The frame is the middle housing of a closed 4.4 kW servo motor without a fan. It joins two end brackets, holds the stator and sheds its heat. z runs back from the frame's front face, on the motor's axis.

- Brackets: 153 mm apart, each with a spigot 161.9 mm across and 6 mm long, sealed by a 1.5 mm O-ring.
- Stator: steel, 160.25 mm across, z 34 to 134. 71 N m peak, 230 W of copper loss, 105 °C. A 6 x 10 mm pin, pressed into the frame's top at z 126, stands 1.7 mm into the bore and guides the stator by a groove.
- Four M10 tie bolts at (78, 43) and every 90° on.
- M12 mounting bolts at (±70.7, ±70.7), driven from behind on 24 mm washers.
- Top: a terminal housing 48.4 mm wide, z 96.3 to 152.7, with M3 screws at (±7, z 107) and (±19.5, z 147.9), and an M4 earth screw at (8, z 117). The leads rise into it behind the stator, through a rubber bushing whose lip, 1 mm thick and 1 mm wide, is sunk into the frame's top.
- Room: 180 mm square. IP55.
- 4,000 a year.

The section is the same along the whole length, so I extrude it in 6063-T6, saw it a little long, face the ends to 153 mm and machine only the seats, the holes and the lead window.

The bore is 160 mm, 0.25 mm under the stator. Aluminium grows about 0.16 mm more than steel by 105 °C, so roughly 0.1 mm of grip remains. With 5.5 mm of wall under the fin gaps that holds over 1,500 N m, and it carries the heat outward. A shoulder at z 34 stops the stator.

Three sides have fifteen fins each. The gaps follow the round wall, 4 mm deep in the middle and up to 15 mm toward the corners, but only 3 mm over a tie bolt. The corners are cut back to 86.5 mm radius, which clears the washers by 1.5 mm.

The top stays flat for the housing's gasket. The lead window, 36 x 11 mm at z 140.5, just fits between stator and rear spigot. The M3 and M4 threads are blind, to keep the inside sealed.

The part in CadQuery (millimetres):

```python
"""Frame. z = 0 is its front face. Names that end in _AT count from the face of the front bracket's flange, FLANGE_T further forward."""

import math
import cadquery as cq

SPIGOT_D = 162
SPIGOT_L = 6
GLAND_DEPTH = 1.15
GLAND_W = 2.1
GLAND_EDGE = 0.4
CLEAR = {2.5: 2.7, 3: 3.4, 4: 4.5, 5: 5.5, 6: 6.6, 10: 11}  # clearance holes
PITCH = {2.5: 0.45, 3: 0.5, 4: 0.7, 5: 0.8, 6: 1, 10: 1.5, 12: 1.75}
FLANGE_T = 20
FRAME_L, FRAME_HALF = 153, 89.5
SIDE_HALF, CORNER_R = 55, 86.5  # the corner recesses that give the mounting bolts room for a key and a washer of 24
FRAME_WALL_R, FRAME_BORE_D = 85.5, 158  # as extruded
FIN_PLACES = (0, 7, 14, 21.5, 29.5, 37.5, 45.5)  # each way from the middle of a side
FIN_T, EDGE_FIN_T, FIN_DEPTH, FIN_TIP = 2.2, 3, 15, 0.5
BOLT_FIN_DEPTH, BOLT_WALL = 3, 3.15  # the gaps over a long bolt are shallow
RIPPLE_PITCH, RIPPLE_W, RIPPLE_DEPTH = 1.6, 1.1, 0.6  # the fine grooves
TOP_FLAT, TOP_GROOVE, TOP_RIPPLES = 31, 2, 11
RECESS_RIPPLES, ARC_RIPPLES = 12, 9
BOLT_X, BOLT_Y = 78, 43  # the long bolts stand in a pinwheel
WINDOW_AT, WINDOW_L, WINDOW_W, WINDOW_R = 160.5, 11, 36, 4.5  # for the leads
BUSHING_LIP = 1
EARTH_AT, EARTH_X, EARTH_DEPTH = 137, 8, 7.2  # its seat is masked from the paint
M3_DEPTH = 6.5  # of the blind threads under covers
STACK_AT = 54
STATOR_D = 160
STATOR_PIN = (6, 10)
STATOR_PIN_AT = 146
PEDESTAL_AT = 140.5
PEDESTAL_SCREWS = ((-27.4, 19.5), (-27.4, -19.5), (13.5, 7), (13.5, -7))


def polar(r, angle):
    return r * math.cos(math.radians(angle)), r * math.sin(math.radians(angle))


def spun(point, angle):
    c, s = polar(1, angle)
    return point[0] * c - point[1] * s, point[0] * s + point[1] * c


def slope(length, angle):
    return length * math.tan(math.radians(angle))


BOLTS = [spun((BOLT_X, BOLT_Y), 90 * k) for k in range(4)]


def round_piece(points):
    """A round piece about the z axis, from its (radius, z) outline."""
    return cq.Workplane("XZ").polyline(points).close().revolve(360, (0, 0, 0), (0, 1, 0))


def blind_holes(plane, places, d, depth):
    """Threads that run into the metal under a plane, each with the tap drill's hole beyond it."""
    core, floor = (d - PITCH[d]) / 2, depth + drill_past(d)
    hole = round_piece([(0, 1), (d / 2, 1), (d / 2, -depth), (core, -depth), (core, -floor), (0, -floor - slope(core, 20))]).val()
    return cq.Workplane(plane).pushPoints(places).eachpoint(lambda place: hole.moved(place), True)


def gland(d):
    """The recess for an O-ring at the mouth of a bore, with its lead-in."""
    r = d / 2 + GLAND_DEPTH
    return [(r + GLAND_EDGE, 0), (r, GLAND_EDGE), (r, GLAND_W)]


def drill_past(d):
    return round(1.5 * PITCH[d] + 0.1, 1)


def top_plane(height, z=0):
    """On top of a piece that lies along the axis: x across it, y toward the flange."""
    return cq.Plane(origin=(0, height, z), xDir=(1, 0, 0), normal=(0, 1, 0))


def ripples(start, way, count):
    """Fine grooves along a face that is walked with the metal on the left."""
    points = []
    for k in range(count):
        for along, deep in ((-RIPPLE_W / 2, 0), (0, RIPPLE_DEPTH), (RIPPLE_W / 2, 0)):
            run = k * RIPPLE_PITCH + along
            points.append((start[0] + way[0] * run - way[1] * deep, start[1] + way[1] * run + way[0] * deep))
    return points


def finned_side():
    middles = sorted({side * y for y in FIN_PLACES for side in (-1, 1)})
    lows = [EDGE_FIN_T - SIDE_HALF, *[y + FIN_T / 2 for y in middles]]
    highs = [*[y - FIN_T / 2 for y in middles], SIDE_HALF - EDGE_FIN_T]
    bolt_edge = BOLT_Y - CLEAR[10] / 2 - BOLT_WALL
    points = []
    for low, high in zip(lows, highs):
        over_bolt = low > bolt_edge
        high = high if over_bolt else min(high, bolt_edge)
        floor = lambda y: FRAME_HALF - BOLT_FIN_DEPTH if over_bolt else max(math.sqrt(FRAME_WALL_R**2 - y**2), FRAME_HALF - FIN_DEPTH)
        points += [(FRAME_HALF, low - FIN_TIP), (FRAME_HALF - FIN_TIP, low), (floor(low), low), (floor(high), high), (FRAME_HALF - FIN_TIP, high), (FRAME_HALF, high + FIN_TIP)]
    return points


def flat_side():
    groove = [(FRAME_HALF, TOP_FLAT), (FRAME_HALF - TOP_GROOVE, TOP_FLAT), (FRAME_HALF - TOP_GROOVE, TOP_FLAT + TOP_GROOVE), (FRAME_HALF, TOP_FLAT + TOP_GROOVE)]
    half = groove + ripples((FRAME_HALF, TOP_FLAT + TOP_GROOVE + RIPPLE_PITCH), (0, 1), TOP_RIPPLES)
    return [(x, -y) for x, y in reversed(half)] + half


def corner_recess():
    half = [(FRAME_HALF, SIDE_HALF - FIN_TIP), (FRAME_HALF - FIN_TIP, SIDE_HALF), *ripples((FRAME_HALF - 2.5, SIDE_HALF), (-1, 0), RECESS_RIPPLES), (math.sqrt(CORNER_R**2 - SIDE_HALF**2), SIDE_HALF)]
    arc = [polar(r, 45 + math.degrees(run / CORNER_R)) for r, run in ripples((CORNER_R, -RIPPLE_PITCH * (ARC_RIPPLES - 1) / 2), (0, 1), ARC_RIPPLES)]
    return half + arc + [(y, x) for x, y in reversed(half)]


FRAME_OUTLINE = [spun(p, 90 * k) for k in range(4) for p in (flat_side() if k == 1 else finned_side()) + corner_recess()]
FRAME_VOID, FRAME_VOID_D = (BOLT_Y, BOLT_X), 10.5  # evens the wall; the long bolts' holes are drilled from the solid, true to the bore
FRAME_SEAT = [*gland(SPIGOT_D), (SPIGOT_D / 2 + 0.3, GLAND_W), (SPIGOT_D / 2, GLAND_W + 0.3), (SPIGOT_D / 2, SPIGOT_L + 0.5)]
FRAME_FRONT_BORE = [*FRAME_SEAT, (FRAME_BORE_D / 2 - 0.5, SPIGOT_L + 0.5)]
FRAME_REAR_BORE = [*[(r, FRAME_L - z) for r, z in FRAME_SEAT], (STATOR_D / 2, FRAME_L - SPIGOT_L - 2), (STATOR_D / 2, STACK_AT - FLANGE_T), (FRAME_BORE_D / 2 - 0.5, STACK_AT - FLANGE_T)]
FRAME_PEDESTAL_HOLES = [(y, x - PEDESTAL_AT + FLANGE_T) for x, y in PEDESTAL_SCREWS]

frame = (
    cq.Workplane("XY")
    .polyline(FRAME_OUTLINE)
    .close()
    .pushPoints([(0, 0)])
    .circle(FRAME_BORE_D / 2)
    .pushPoints([FRAME_VOID])
    .circle(FRAME_VOID_D / 2)
    .pushPoints(BOLTS)
    .circle(CLEAR[10] / 2)
    .extrude(FRAME_L)
)
for bore in (FRAME_FRONT_BORE, FRAME_REAR_BORE):
    frame = frame.cut(round_piece([(0, bore[0][1]), *bore, (0, bore[-1][1])]))

window_plane = top_plane(FRAME_HALF, WINDOW_AT - FLANGE_T)
window = cq.Workplane(window_plane).rect(WINDOW_W, WINDOW_L).extrude(-20).edges("|Y").fillet(WINDOW_R)
lip_seat = (
    cq.Workplane(window_plane)
    .rect(WINDOW_W + 2 * BUSHING_LIP, WINDOW_L + 2 * BUSHING_LIP)
    .extrude(-BUSHING_LIP)
    .edges("|Y")
    .fillet(WINDOW_R + BUSHING_LIP)
)
pin_hole = cq.Workplane(top_plane(FRAME_HALF, STATOR_PIN_AT - FLANGE_T)).circle(STATOR_PIN[0] / 2).extrude(-(STATOR_PIN[1] + 2))

frame = (
    frame.cut(window)
    .cut(lip_seat)
    .cut(pin_hole)
    .cut(blind_holes(top_plane(FRAME_HALF), FRAME_PEDESTAL_HOLES, 3, M3_DEPTH))
    .cut(blind_holes(top_plane(FRAME_HALF, EARTH_AT - FLANGE_T), [(EARTH_X, 0)], 4, EARTH_DEPTH))
)

result = frame
```
